Design the base on which a pneumatic handling unit slides for setting. Datum: middle of the rear edge, x forward.

- Four M10 screws rise through the table at (26, ±30) and (208, ±30). They must stay below the slide face.
- A foot block stands on the rear end, with M8 threads in its underside at (12, ±61) and (32, ±61). Nothing may project below the base.
- The pedestal's sole slides 20 mm on top. It is 150 mm wide from x = 85 to 202 in its rear position, with a 72 mm wide lug running from x = 38 to 243.
- A DIN 6885 key, 12 x 8 x 125, sits tight at x = 172 on the centreline and stands 3 mm proud.
- M8 clamp screws come from above at (70, 17) and (230, 17), 12.5 kN each.

The cylinders push back with 964 N, 238 mm above the slide face, and twist with 80 N m. Room: 280 x 180 x 12 mm. Dry indoor use, 40 a year.

The plate has to be a flat track, a key seat and a threaded anchor at once. I cut it from S235 by laser, then mill the slide face and keyway in one set-up so that they agree. Both stay bare, because paint would creep under the clamps.

It is 9 mm thick. That gives the M10 screws 0.9 diameter of thread, and leaves 4 mm under the 5 mm deep keyway. The keyway is 11.96 mm wide, so the 12 mm key presses in.

The main body is 202 x 150 mm. Only a toe 88 mm wide runs on to 245 mm, where the front table screws, the front clamp and the sole's lug need it. The foot block's four screws are countersunk from below. Two 70 x 40 mm windows beside the keyway take out about 0.4 kg.

CAD program (CadQuery, mm):

```python
"""Foot plate."""

import cadquery as cq

BOTH = (-1, 1)
M8 = 8
M10 = 10

FOOT_X = 272
FOOT_L = 202
FOOT_W = 150
FOOT_T = 9
FOOT_SCREWS = [(x, s * 61) for x in (12, 32) for s in BOTH]
TOE_L, TOE_W, FOOT_WINDOW = 245, 88, (148, 41, 70, 40)  # a toe under the sole's front lug, and two windows (x, y and sizes) under the sole
HOST_BOLTS = [(x, s * 30) for x in (26, 208) for s in BOTH]  # M10, screwed in from under the host's table and short of the slide face
KEY_X = 444
KEY_L = 125
KEY_W = 12
KEY_SEAT = 5
KEYWAY_W = KEY_W - 0.04  # 12 P9
CLAMP_X = (342, 502)
CLAMP_Y = 17

toe = cq.Workplane("XY").box(TOE_L, TOE_W, FOOT_T, centered=(False, True, False))
windows = (
    cq.Workplane("XY")
    .pushPoints([(FOOT_WINDOW[0], s * FOOT_WINDOW[1]) for s in BOTH])
    .rect(*FOOT_WINDOW[2:])
    .extrude(FOOT_T)
    .edges("|Z")
    .fillet(8)
)
toe_corners = cq.selectors.BoxSelector(
    (FOOT_L - 1, -TOE_W / 2 - 1, 0), (TOE_L + 1, TOE_W / 2 + 1, FOOT_T)
)

piece = (
    cq.Workplane("XY")
    .box(FOOT_L, FOOT_W, FOOT_T, centered=(False, True, False))
    .edges("|Z")
    .fillet(1.5)
    .union(toe)
    .edges("|Z")
    .edges(toe_corners)
    .fillet(5)
    .cut(windows)
)

# keyway
piece = (
    piece.faces(">Z")
    .workplane(origin=(KEY_X - FOOT_X, 0, FOOT_T))
    .slot2D(KEY_L + 0.2, KEYWAY_W)
    .cutBlind(-KEY_SEAT)
)

# threads, through the plate
piece = (
    piece.faces(">Z")
    .workplane(origin=(0, 0, FOOT_T))
    .pushPoints([(x - FOOT_X, CLAMP_Y) for x in CLAMP_X])
    .hole(M8)
)
piece = (
    piece.faces(">Z")
    .workplane(origin=(0, 0, FOOT_T))
    .pushPoints(HOST_BOLTS)
    .hole(M10)
)

# foot screws, sunk from below
piece = (
    piece.faces("<Z")
    .workplane(origin=(0, 0, 0))
    .pushPoints(FOOT_SCREWS)
    .cskHole(9, 18.3, 90)
)

result = piece
```
